Two electronics bays in the drone use the same holder, so please make one design serve both: 100 a year.

It is bonded to the flat belly, which is z = 0. The belly has 3.4 mm locating holes at y = 40 and y = -40, and air slots within 11 mm of the centre along x and y that must stay open.

It carries:

- a 38 mm square board of up to 22 g on four soft grommets, 6.5 mm across, on a 30.5 mm square, held by 2.9 mm tapping screws 13 mm long. Leave 8 mm under the grommets;
- a GPS with compass or a relay radio, up to 20 x 20 x 8 mm, stuck down around y = -33. The compass must stand well above the battery leads and clear of the board;
- a receiver or antenna, up to 18 x 18 x 6 mm, stuck down around y = 33.

The shell overhead leaves 45 mm. Landings reach 19 g.

Loads are tiny: a 22 g board at 19 g weighs 4.1 N. What counts is place and height, so I print a light PA12 tray, posts up.

The base is a 1.2 mm plate, 38 mm square, crossed by a strip 22 mm wide and 88 mm long. A 23.5 mm square opening in the middle leaves the belly's air slots free. Two tapered pegs, 3.2 mm across and 1 mm long, place it while the glue sets.

Four posts of 6.5 mm, as wide as the grommets, stand 8 mm high. Their 2.3 mm pilot holes go right through, and the screws reach 7.4 mm into them.

At one end a shelf of 22 x 22 mm stands 30 mm up on a cross of two 1.2 mm webs. That lifts the compass away from the battery leads, and an 8 mm unit on it still clears the shell by 7 mm. The other end stays a flat pad for the receiver or antenna.

The part in CadQuery (millimetres):

```python
"""Stack tray. Posts for a 30.5 board, a pad for a receiver or antenna on one side and a shelf for a GPS or relay radio on the other."""

import cadquery as cq

LOCATOR_D, LOCATOR_L = 3.2, 1  # pegs that place each bonded piece in holes of the belly
PILOT_29 = 2.3
TRAY_WALL = 1.2
STACK_PITCH = 30.5
STACK_W = 38
POST_H = 8
POST_D = 6.5
SHELF_Y, SHELF_H, SHELF_W, STACK_PEGS = 33, 30, 22, [(0, -40), (0, 40)]
ON_BASE = (True, True, False)


def plate(width, length, radius):
    """A plate of the tray's wall on z = 0, with rounded corners."""
    return cq.Workplane("XY").box(width, length, TRAY_WALL, centered=ON_BASE).edges("|Z").fillet(radius)


def pegs(places):
    """Locating pegs under z = 0."""
    peg = cq.Solid.makeCone(LOCATOR_D / 2 - 0.3, LOCATOR_D / 2, LOCATOR_L, pnt=cq.Vector(0, 0, -LOCATOR_L))
    return cq.Workplane("XY").pushPoints(places).eachpoint(lambda loc: peg.moved(loc))


tray = (
    plate(STACK_W, STACK_W, 3.5)
    .union(plate(SHELF_W, 2 * SHELF_Y + SHELF_W, 3))
    .cut(plate(STACK_PITCH - 7, STACK_PITCH - 7, 3))
)

column = (
    cq.Workplane("XY")
    .box(14, TRAY_WALL, SHELF_H, centered=ON_BASE)
    .union(cq.Workplane("XY").box(TRAY_WALL, 14, SHELF_H, centered=ON_BASE))
)
shelf = plate(SHELF_W, SHELF_W, 3).translate((0, 0, SHELF_H - TRAY_WALL))
tray = tray.union(column.union(shelf).translate((0, -SHELF_Y, 0)))

tray = tray.union(pegs(STACK_PEGS))

stack_holes = cq.Workplane("XY").rarray(STACK_PITCH, STACK_PITCH, 2, 2)
posts = stack_holes.circle(POST_D / 2).extrude(POST_H)
pilots = cq.Workplane("XY").rarray(STACK_PITCH, STACK_PITCH, 2, 2).circle(PILOT_29 / 2).extrude(POST_H)
tray = tray.union(posts).cut(pilots)

result = tray
```
